Each propeller of a toy-sized quadcopter turns on a short vertical shaft, driven by a plastic gear between two bearings.

Heights in mm from the joint of the bearing housing, up positive:

- Bearings: sintered bronze bushes, 1.5 bore, from −1.6 to 0.4 and from 3.9 to 5.9.
- Gear hub: 0.55 to 3.75. Propeller hub: from 6.1 up; the tip of its screw comes down to 9.4. Both are plastic and will be bored to suit this part. Neither may slip or creep.
- The upper bush goes on over the top end after the gear is fitted.
- Torque up to 5.4 N mm, thrust 0.45 N, about 9,200 rpm.
- The lower end is backed by an anvil while the propeller hub is pressed on.
- Damp grass and dust are likely.
- Quantity: 1.2 million a year.

Three jobs set three diameters. The journals are 1.46 mm, which leaves 0.04 mm in the bushes. The gear seat is larger, at 1.5 mm, so the gear can be pressed on over a journal and still grips hardest at its place. The stub for the propeller hub is smaller, at 1.4 mm, so the upper bush passes over it freely.

The gear seat runs from 0.85 to 3.45 and stops 0.3 mm short of each end of the gear's hub, so no raised edge can reach a bush. Seat and stub are knurled to grip the plastic.

The shaft is 10.4 mm long, from −1.6 to 8.8, and stays 0.6 mm below the screw. Both ends have 0.2 mm chamfers. At the stub, 5.4 N mm gives 16T/πd³ = 10 MPa, so strength is not the issue; wear and rust are. That points to 420 stainless, which can be hardened.

At this quantity I form blanks from wire by cold heading, then knurl and harden them and grind only the journals.

The model, in CadQuery:

```python
"""Rotor shaft."""

import cadquery as cq

SKIN = 1.1  # wall of the arms
BEAM_H = 5.4
BUSH_FLANGE_H = 0.4
DECK_Z = BEAM_H - SKIN
SHAFT_D, JOURNAL_D, STUB_D, SHAFT_FROM, SHAFT_TO = 1.5, 1.46, 1.4, -1.6, 8.8
GEAR_HUB = (BUSH_FLANGE_H + 0.15, DECK_Z - BUSH_FLANGE_H - 0.15)
GEAR_SEAT = (GEAR_HUB[0] + 0.3, GEAR_HUB[1] - 0.3)
HUB_FOOT = 6.1


def turned(*profile):
    """A solid of revolution about z, from (radius, z) corners."""
    return cq.Workplane("XZ").polyline(profile).close().revolve(360, (0, 0), (0, 1))


def shaft_profile(journal):
    """Radius and z from the lower end up: journal, knurled gear seat, journal, knurled stub for the hub."""
    seat_from, seat_to = GEAR_SEAT
    seat = [(journal / 2, seat_from), (SHAFT_D / 2, seat_from), (SHAFT_D / 2, seat_to), (journal / 2, seat_to)] if journal < SHAFT_D else []
    return [(0, SHAFT_FROM), (journal / 2 - 0.2, SHAFT_FROM), (journal / 2, SHAFT_FROM + 0.2), *seat, (journal / 2, HUB_FOOT - 0.1), (STUB_D / 2, HUB_FOOT),
            (STUB_D / 2, SHAFT_TO - 0.2), (STUB_D / 2 - 0.2, SHAFT_TO), (0, SHAFT_TO)]


result = turned(*shaft_profile(JOURNAL_D))
```
